This arm carries a stereo microscope head in front of a focusing slide. Positions are from the optical axis at the head's shoulder.

The head's body is 76 mm across and weighs up to 5 kg. An M5 thumbscrew holds it from the front, 12 mm down.

The slide's flat face is 133 mm behind. It has two M5 threads, 13 mm either side of centre and 9 mm down, and an upright 4 x 20 mm key, 1.5 mm proud, 6 mm right of centre and 13 mm down. The arm must also clamp 45 mm higher, staying upright. A central screw 55 mm down spreads the slit slide by 0.02 mm, and is adjusted with the arm clamped. A second one sits 21 mm above the shoulder.

A lamp 53.2 mm wide hangs on 4.9 mm pivots, 87 mm behind and 30 mm down. Its body is 46 mm square and reaches 19 mm ahead of the pivots. Wave washers 10 mm across, under the pivots' heads, bear on the arm 31 mm either side of centre and hold the tilt. The lamp must tilt forward from 20° to 37° off straight down, and needs end stops beyond that.

3,000 a year.

A 5 kg head centred over the ring puts 49 N x 133 mm = 6.5 N m on the slide face. The arm therefore deepens from 23 mm at the ring to 72 mm at the slide. In the high place the screws sit 18 mm above its lower edge, so they share 6,520 / 18 = 362 N.

The ring wall is 7.4 mm, too thick for a sound pressure casting. So it is gravity die cast in A356, with at least 1 mm of stock on the ring's top, bore and rear face for machining.

The bore is 76.1 mm with a chamfered mouth. Two slots with 45 mm of travel and a 65 mm key groove give both heights; the groove keeps the arm upright and its ends stop the travel.

The rear wall is slit 3 mm wide down to a 5 mm key hole, so it parts with the slide when the spreader is set.

Between 4 mm side walls an open pocket takes the lamp, and ribs end its tilt.

The wave washers' seats miss as drawn. Their 12 mm spot faces are cut at 31 mm, but the 2° draft has brought the arm's sides in to 32 - 31.1 x tan 2° = 30.9 mm at the pivots, and to 30.7 mm at the spots' lower edge. So only the tops clean up, and the washers lack a flat seat. The arm must be 66 mm wide with 5 mm side walls: that leaves 0.7 mm to cut at the lower edge and keeps the pocket's width.

The model, in build123d:

```python
"""Holder."""

from math import radians, tan
from build123d import *

UP = (Align.CENTER, Align.CENTER, Align.MIN)
CUT, SIDES = Mode.SUBTRACT, (1, -1)
CLEAR = {3: 3.4, 4: 4.5, 5: 5.5}
draft, core_draft = 1, 2
gravity_stock = 1.1
play = 0.04  # the key's sliding fit, added to the groove's width
deck_z = 40
column_x = 134
column_h = 287
pocket_draft = 1.3
slide_x = column_x - 1
slide_l = 180
slide_z = deck_z + column_h - slide_l
spreader_zs = (60, 136)
head_d = 76  # the trade size of stereo heads
ring_bore = head_d + 0.1
holder_z, ring_d, ring_h, holder_w, holder_h, holder_wall, arm_blend = 262, 91, 23, 64, 72, 4, 30
arm_knee_x, arm_heel_x, arm_knee_r, ring_chamfer = 60, 124, 40, 0.6
pocket_x, holder_pad = slide_x - 5.2, 9  # the pocket's rear edge, and the flat pads under the screws' washers
holder_rise, holder_screw_ys, holder_screw_z = 45, (13, -13), -9
holder_slot_zs = (holder_screw_z, holder_screw_z - holder_rise)
holder_pads = [(pocket_x + (z - gravity_stock - holder_pad / 2) * tan(radians(pocket_draft)), y, z) for z in holder_slot_zs for y in holder_screw_ys]
key_w = 4
key_l = 20
key_y = -6
key_z = -13
key_groove = 1.8
holder_slit, spreader_hole, spreader_hole_z = 3, 5, slide_z + spreader_zs[0] - holder_z  # the rear wall parts with the slide's slit, and lets a key reach the lower spreader
thumb_z = -12
thumb_thread = 5
pivot_x = 87
pivot_z = -30
pivot_d = 5
lamp_stops = (-29.7, 28.7)
pivot_spot_d = 12
pivot_wave_y = 31


def rod(d, z0, z1, mode=Mode.ADD):
    with Locations((0, 0, z0)):
        Cylinder(d / 2, z1 - z0, align=UP, mode=mode)


def drafted(d, z0, z1, angle=core_draft, mode=Mode.ADD):
    """A boss or cored hole that is d across at z0 and widens toward z1."""
    wide = d / 2 + abs(z1 - z0) * tan(radians(angle))
    with Locations((0, 0, min(z0, z1))):
        Cone(*((d / 2, wide) if z1 > z0 else (wide, d / 2)), abs(z1 - z0), align=UP, mode=mode)


def facing(origin, z_dir, x_dir=None):
    return Plane(origin, x_dir or ((0, 1, 0) if z_dir[0] else (1, 0, 0)), z_dir).location


def holder_outside():
    """The casting's outside with its stock; the die parts at the top face."""
    rear = slide_x + gravity_stock + holder_h * tan(radians(draft))
    with BuildPart() as part:
        with BuildSketch(Plane.XY.offset(gravity_stock)) as plan:
            Circle(ring_d / 2)
            Rectangle(rear, holder_w, align=(Align.MIN, Align.CENTER))
            fillet([v for v in plan.vertices() if 0 < v.X < ring_d / 2], arm_blend)
        extrude(amount=-holder_h - gravity_stock, taper=draft)
        with BuildSketch(Plane.XZ) as below:
            Polygon((-ring_d, -ring_h), (-ring_d, -holder_h), (arm_heel_x, -holder_h), (arm_knee_x, -ring_h), align=None)
            fillet(below.vertices().group_by(Axis.Y)[-1].sort_by(Axis.X)[-1], arm_knee_r)
        extrude(amount=ring_d, both=True, mode=CUT)
    return part.part


def holder_cores():
    """The cored bore and the lamp's pocket."""
    with BuildPart() as part:
        with BuildSketch(Plane.XY.offset(gravity_stock)) as plan:
            Rectangle(pocket_x, holder_w - 2 * holder_wall, align=(Align.MIN, Align.CENTER))
            Circle(ring_bore / 2 + 6, mode=CUT)
            with Locations(*[(pivot_x + x, s * holder_w / 2) for x in lamp_stops for s in SIDES]):  # ribs that end the lamp's tilt
                Rectangle(3, 26, mode=CUT)
            fillet([v for v in plan.vertices() if v.X < ring_d / 2 or v.X > pocket_x - 1], 3)
        extrude(amount=-holder_h - 2, taper=pocket_draft)
        with Locations(*holder_pads):
            Box(2, holder_pad, holder_pad, align=(Align.MIN, Align.CENTER, Align.CENTER), mode=CUT)
        drafted(ring_bore - 2 * gravity_stock - 1.4, -ring_h - 1, gravity_stock, 1.7)
    return part.part


with BuildPart() as part:
    add(holder_outside())
    add(holder_cores(), mode=CUT)
    split(bisect_by=Plane.XY, keep=Keep.BOTTOM)
    split(bisect_by=Plane.YZ.offset(slide_x), keep=Keep.BOTTOM)
    rod(ring_bore, -ring_h, 0, CUT)
    drafted(ring_bore, -ring_chamfer, 0, 45, CUT)
    with BuildSketch(Plane.YZ.offset(slide_x)):
        with Locations(*[(y, holder_screw_z - holder_rise / 2) for y in holder_screw_ys]):
            SlotCenterToCenter(holder_rise, CLEAR[5], 90)
        Rectangle(holder_slit, -spreader_hole_z, align=(Align.CENTER, Align.MAX))
        with Locations((0, spreader_hole_z)):
            Circle(spreader_hole / 2)
    extrude(amount=-holder_pad, mode=CUT)
    with BuildSketch(Plane.YZ.offset(slide_x)):
        with Locations((key_y, key_z - holder_rise / 2)):
            SlotOverall(key_l + holder_rise, key_w + play, 90)
    extrude(amount=-key_groove, mode=CUT)
    with Locations(*[facing((pivot_x, 0, pivot_z), (0, s, 0)) for s in SIDES]):
        rod(pivot_d, 0, holder_w, CUT)
        rod(pivot_spot_d, pivot_wave_y, holder_w, CUT)
    with Locations(facing((0, 0, thumb_z), (-1, 0, 0))):
        rod(thumb_thread, 0, ring_d, CUT)

result = part.part
```
